The base holds a SCARA robot of 1 m reach on its pedestal, in dust and splashes, and takes 610 N m of tilting moment and 480 N m of drive torque; 400 are needed a year. From the shoulder axis at floor level, M12 bolts with 24 mm washers stand at x ±100, y -87 and 113, and 8 mm dowels at x ±75, y -87; the shoulder drive, with a 110 mm pilot and sixteen M5 screws on a 123 mm circle, seats at height 220, and its 80 mm square motor hangs down to height 81. A cable tube with a 39 mm spigot stands at y 141 on a face at height 215, connectors need an opening in the back at y 172, and two M16 stop screws, 94 mm from the axis and 21.5° either side of the rear, each take a mean 38 kN sideways.

A hollow box with seats on three sides, 400 times a year, is a sand casting: A356-T6 round a single core, which leaves through the opening below and the window behind. The walls are 12 mm and the roof 15. The front is round, and the rear is 174 mm wide, so its wall at x 87 leaves room for washers that reach in to x 88.

Underneath, a 5 mm relief leaves two strips about 29 mm wide to stand on, which are easier to face flat than the whole foot; two tongues bring the dowel holes down to the floor. A boss raises the drive's seat to 220 and makes the metal there 20 mm thick. The M5 holes end 17.7 mm deep, so they stay blind and sealed. Bosses under the roof give the stop screws about 24 mm of thread, one and a half diameters. Below, behind and on top, the casting has stock for milling.

The part in build123d (millimetres):

```python
"""Base."""

import functools
import math
from build123d import *

def circle_of(count, radius, start=0):
    return [(radius * math.cos(a), radius * math.sin(a)) for a in (math.radians(start + 360 * k / count) for k in range(count))]


def both_sides(*points):
    return [(side * x, y) for x, y in points for side in (1, -1)]


def moved(points, x, y):
    return [(u + x, v + y) for u, v in points]


def pair_at(radius, angle):
    """Two points on a circle, so many degrees to each side of +y."""
    return both_sides((radius * math.sin(math.radians(angle)), radius * math.cos(math.radians(angle))))


THREAD_PITCH = {3: 0.5, 4: 0.7, 5: 0.8, 6: 1, 8: 1.25, 12: 1.75, 16: 2}
TAP_DRILL = {3: 2.5, 4: 3.3, 5: 4.2, 6: 5, 8: 6.8, 12: 10.2, 16: 14}
THREAD_DEPTH = {4: 8.5, 5: 12, 6: 14}  # of blind holes
DRILL_POINT = 140
LEAD_IN = 0.5
MILLED_RING_LEAD = (2, 30)
PANEL_PLAY = 0.2  # of the cable tube's spigot in its seat
STOCK = 3
REAR_STOCK = 5.5
DRAFT = 1
EDGE_CHAMFER = 0.5
GASKET_W = 6
GASKET_SEAT = 1.4
ZERO_W, ZERO_H, ZERO_R = 10, 5, 67  # notch in the -x side of the drive's boss, where a key lines up the arm to set the encoder's zero
J1_STOP_M = 16
J1_STOP_SEAT_D = 24.5
J1_STOP_BOSS_D = 34
J1_STOP_R = 94
FOOT_W, FOOT_FRONT, FOOT_T, FOOT_CHAMFER = 230, 110, 18, 12
RELIEF_W, RELIEF_H, RELIEF_CORNER = 172, 5, 10.5
FOOT_HOLES, FOOT_HOLE_D = both_sides((100, -87), (100, 113)), 14  # 200 mm square, for M12 floor bolts
FOOT_SPOT_D, FOOT_SPOT_Z = 25, 16.5  # seats for their ISO 7089 washers
FOOT_HOLE_LEAD = (0.3, 59)  # length and angle of the chamfer that a long drill's point leaves at their mouths
FOOT_DOWELS, FOOT_DOWEL_D = both_sides((75, -87)), 8
DOWEL_PAD_W = 20  # tongues that bring the dowel holes down to the floor
BASE_R, BASE_W, BASE_BACK, BASE_H = 93, 174, 172, 215
BASE_WALL, BASE_ROOF = 12, 15
BOSS_D, BOSS_Z = 152, 220
OPENING_R, OPENING_BACK = 66, 138  # in the underside
WINDOW_W, WINDOW_H, WINDOW_Z = 108, 146, 105  # in the back
NOTCHES, NOTCH_D, NOTCH_DEPTH = both_sides((79, 75)), 22, 8  # reliefs in the top edge
ACCESSORY_HOLES = both_sides((76, 163))
BASE_STOPS, BASE_STOP_SEAT = pair_at(J1_STOP_R, 21.5), BASE_H - 8.5
ROOF_BOSS_Z, BASE_CLIP_Y = 182, 99  # bosses under the roof, for the stops and the harness clip
BOTTOM_SCREWS = both_sides((30, -71), (71, -30), (77, 40), (77, 110), (40, 150))
REAR_SCREWS = both_sides((65, -85), (65, 0), (65, 85)) + [(0, -85), (0, 85)]
HATCH_Y = 52
HATCH_SCREWS, HATCH_THREAD = both_sides((65, 0)), 10  # for a hatch on the plate that closes the window; blind holes, outside the window's gasket
RISER_Y = 141
RISER_BORE = 34
RISER_HOLE_DEPTH = 22
RISER_SPIGOT_D = 39
RISER_SEAT_DEPTH = 10.5
RISER_GLAND_D = 42
RISER_GLAND_W = 2.7
RISER_PLATE_SCREWS = both_sides((30, 108), (50, 164))
RISER_SCREWS = circle_of(4, 25.5, 45)
ADAPTER_PILOT = 110
CASE_SCREWS, CASE_THREAD = circle_of(16, 61.5, 11.25), 14.5
CLIP_W = 15
CLIP_REACH = 21.5
CLIP_THREAD = 12
UP, DOWN = (0, 0, 1), (0, 0, -1)
ON_FLOOR = (Align.CENTER, Align.CENTER, Align.MIN)


def rod(d, z0, z1, spots=((0, 0),), mode=Mode.ADD):
    with Locations(*[(x, y, z0) for x, y in spots]):
        Cylinder(d / 2, z1 - z0, align=ON_FLOOR, mode=mode)


def bore(d, z0, z1, spots=((0, 0),)):
    rod(d, z0, z1, spots, Mode.SUBTRACT)


def sink(points, way, *section):
    """Holes of one half section, given as (radius, depth), that go in along way."""
    tool = Solid.revolve(Face(Wire.make_polygon([(r, 0, depth) for r, depth in section])), 360, Axis.Z)
    with Locations(*[Plane(point, z_dir=way) for point in points]):
        add(tool, mode=Mode.SUBTRACT)


def at_height(spots, z):
    return [(x, y, z) for x, y in spots]


def core_depth(size, depth):
    return depth + 3 * THREAD_PITCH[size]


def point_length(d):
    return d / 2 / math.tan(math.radians(DRILL_POINT / 2))


def tapped(points, way, size, depth=None):
    depth = depth or THREAD_DEPTH[size]
    r, end = TAP_DRILL[size] / 2, core_depth(size, depth)
    sink(points, way, (0, 0), (size / 2, 0), (size / 2, depth), (r, depth), (r, end), (0, end + point_length(2 * r)))


def flare(length, angle):
    return length * math.tan(math.radians(angle))


def seat(point, way, d, depth, lead=(LEAD_IN, 45)):
    """A pilot bore with its lead-in."""
    mouth = d / 2 + flare(*lead)
    sink([point], way, (0, -1), (mouth, -1), (mouth, 0), (d / 2, lead[0]), (d / 2, depth), (0, depth))


def zero_notch(y, z):
    with BuildSketch(Plane.XY.offset(z)) as notch:
        with Locations((-ZERO_R - ZERO_W, y)):
            SlotCenterToCenter(2 * ZERO_W, ZERO_W)
    extrude(notch.sketch, ZERO_H, mode=Mode.SUBTRACT)


def outlines(part, plane):
    """The outer wires of the faces that lie in a plane."""
    return [face.outer_wire() for face in part.faces().filter_by(plane) if abs(plane.to_local_coords(face.center()).Z) < 0.01]


def outline_edges(part, *planes):
    return [edge for plane in planes for wire in outlines(part, plane) for edge in wire.edges()]


def arch(radius, half, back):
    """Round in front, boxed behind."""
    with BuildSketch() as plan:
        Circle(radius)
        Rectangle(2 * half, back, align=(Align.CENTER, Align.MIN))
    return plan.sketch


def rounded_arch(radius, back, corner):
    with BuildSketch() as plan:
        add(arch(radius, radius, back))
        fillet(plan.vertices().group_by(Axis.Y)[-1], corner)
    return plan.sketch


def opening_plan(wider=0):
    return rounded_arch(OPENING_R + wider, OPENING_BACK + wider, 15 + wider)


def window_plan(wider=0):
    with BuildSketch() as plan:
        RectangleRounded(WINDOW_W + 2 * wider, WINDOW_H + 2 * wider, 10 + wider)
    return plan.sketch


def relief_plan():
    x, y = FOOT_DOWELS[0]
    with BuildSketch() as plan:
        Rectangle(RELIEF_W, 2 * (BASE_BACK + 40))
        with Locations(*both_sides((x + DOWEL_PAD_W, y))):
            SlotCenterToCenter(2 * DOWEL_PAD_W, DOWEL_PAD_W, mode=Mode.SUBTRACT)
        fillet([v for v in plan.vertices() if abs(v.X) > x + 1 and abs(v.Y - y) < DOWEL_PAD_W], RELIEF_CORNER)
    return plan.sketch


def base_plan(inset, back):
    with BuildSketch() as plan:
        add(arch(BASE_R - inset, BASE_W / 2 - inset, back))
        fillet([v for v in plan.vertices() if 1 < v.Y < BASE_R], 20)
        if inset:
            fillet(plan.vertices().group_by(Axis.Y)[-1], 8)
    return plan.sketch


@functools.cache
def base_casting():
    """The outside as cast, with stock below, on top and behind."""
    back = BASE_BACK + REAR_STOCK
    with BuildPart() as body:
        with BuildSketch(Plane.XY.offset(-STOCK)) as foot:
            with Locations((0, -FOOT_FRONT)):
                Rectangle(FOOT_W, FOOT_FRONT + back + 6, align=(Align.CENTER, Align.MIN))
            chamfer(foot.vertices().group_by(Axis.Y)[0], FOOT_CHAMFER)
        extrude(amount=FOOT_T + STOCK, taper=DRAFT)
        extrude(Plane.XY.offset(FOOT_T) * base_plan(0, back), BASE_H + STOCK - FOOT_T, taper=DRAFT)
        fillet(body.faces().filter_by(Plane.XY).group_by(Axis.Z)[1][0].inner_wires()[0].edges(), 3)
        with BuildSketch(Plane.XY.offset(BASE_H + STOCK)):
            Circle(BOSS_D / 2 + STOCK)
        extrude(amount=BOSS_Z - BASE_H, taper=3 * DRAFT)
        fillet(body.faces().filter_by(Plane.XY).group_by(Axis.Z)[-2][0].inner_wires()[0].edges(), 2)
        split(bisect_by=Plane((0, back, FOOT_T), z_dir=(0, 1, math.tan(math.radians(DRAFT)))).offset(-0.05), keep=Keep.BOTTOM)
    return body.part


@functools.cache
def base_room():
    """What the core leaves free: the room, the opening below it and the window behind."""
    with BuildPart() as room:
        extrude(Plane.XY.offset(FOOT_T) * base_plan(BASE_WALL, BASE_BACK - BASE_WALL), BASE_H - BASE_ROOF - FOOT_T, taper=DRAFT)
        fillet(room.faces().filter_by(Plane.XY).edges(), 5)
        with BuildSketch(Plane.XY.offset(ROOF_BOSS_Z)):
            with Locations(*BASE_STOPS):
                Circle(J1_STOP_BOSS_D / 2)
            with Locations((CLIP_REACH, BASE_CLIP_Y)):
                Circle(CLIP_W / 2 + 2)
        extrude(amount=BASE_H - ROOF_BOSS_Z, taper=-3 * DRAFT, mode=Mode.SUBTRACT)
        fillet([edge for wire in room.faces().sort_by(Axis.Z)[-1].inner_wires() for edge in wire.edges()], 2)
        extrude(Plane.XY.offset(-STOCK) * opening_plan(), FOOT_T + 2 * STOCK)
        extrude(Plane.XZ.offset(-OPENING_BACK) * Pos(0, WINDOW_Z) * window_plan(), -50)
    return room.part


@functools.cache
def base_faced():
    """The casting, faced below, behind and on top, with the relief between its pads."""
    with BuildPart() as base:
        add(base_casting())
        add(base_room(), mode=Mode.SUBTRACT)
        with Locations((0, BASE_BACK, 0)):
            Box(400, 400, BOSS_Z, align=(Align.CENTER, Align.MAX, Align.MIN), mode=Mode.INTERSECT)
        with BuildSketch(Plane.XY.offset(BASE_H)):
            Circle(250)
            Circle(BOSS_D / 2, mode=Mode.SUBTRACT)
        extrude(amount=10, mode=Mode.SUBTRACT)
        extrude(relief_plan(), RELIEF_H, mode=Mode.SUBTRACT)
    return base.part


with BuildPart() as base:
    add(base_faced())
    relief_front = ShapeList(outline_edges(base.part, Plane.XY.offset(RELIEF_H))).sort_by(Axis.Y)[0]
    chamfer([relief_front, *outline_edges(base.part, Plane.XY, Plane.XY.offset(BASE_H), Plane.XY.offset(BOSS_Z), Plane.XZ.offset(-BASE_BACK))], EDGE_CHAMFER)
    extrude(Plane.XY.offset(RELIEF_H) * opening_plan(GASKET_W), GASKET_SEAT, mode=Mode.SUBTRACT)  # rebates for the gaskets
    extrude(Plane.XZ.offset(-BASE_BACK) * Pos(0, WINDOW_Z) * window_plan(GASKET_W), GASKET_SEAT, mode=Mode.SUBTRACT)
    for point in at_height(FOOT_HOLES, FOOT_SPOT_Z):
        seat(point, DOWN, FOOT_HOLE_D, FOOT_SPOT_Z, FOOT_HOLE_LEAD)
    for point in at_height(FOOT_HOLES[:2], FOOT_T):
        seat(point, DOWN, FOOT_SPOT_D, FOOT_T - FOOT_SPOT_Z, (EDGE_CHAMFER, 45))
    bore(FOOT_SPOT_D, FOOT_SPOT_Z, 2 * FOOT_T, FOOT_HOLES[2:])  # the wall leaves no room for a chamfer mill here; the washers stand 1 mm above these rims
    bore(FOOT_DOWEL_D, 0, FOOT_T, FOOT_DOWELS)
    tapped(at_height(BOTTOM_SCREWS, RELIEF_H), UP, 4)
    seat((0, 0, BOSS_Z), DOWN, ADAPTER_PILOT, 25, MILLED_RING_LEAD)
    zero_notch(0, BOSS_Z - ZERO_H)
    tapped(at_height(CASE_SCREWS, BOSS_Z), DOWN, 5, CASE_THREAD)
    bore(J1_STOP_M, ROOF_BOSS_Z, BASE_H, BASE_STOPS)
    bore(J1_STOP_SEAT_D, BASE_STOP_SEAT, BASE_H, BASE_STOPS)
    tapped([(CLIP_REACH, BASE_CLIP_Y, ROOF_BOSS_Z)], UP, 6, CLIP_THREAD)
    for point in at_height(NOTCHES, BASE_H):
        seat(point, DOWN, NOTCH_D, NOTCH_DEPTH, (EDGE_CHAMFER, 45))
    tapped(at_height(RISER_PLATE_SCREWS + moved(RISER_SCREWS, 0, RISER_Y), BASE_H), DOWN, 4)
    tapped(at_height(ACCESSORY_HOLES, BASE_H), DOWN, 5)
    for d, depth in ((RISER_BORE, RISER_HOLE_DEPTH), (RISER_SPIGOT_D + PANEL_PLAY, RISER_SEAT_DEPTH), (RISER_GLAND_D, RISER_GLAND_W)):
        bore(d, BASE_H - depth, BASE_H, [(0, RISER_Y)])
    tapped([(x, BASE_BACK, WINDOW_Z + z) for x, z in REAR_SCREWS], (0, -1, 0), 4)
    tapped([(x, BASE_BACK, WINDOW_Z + HATCH_Y + z) for x, z in HATCH_SCREWS], (0, -1, 0), 4, HATCH_THREAD)

result = base.part
```
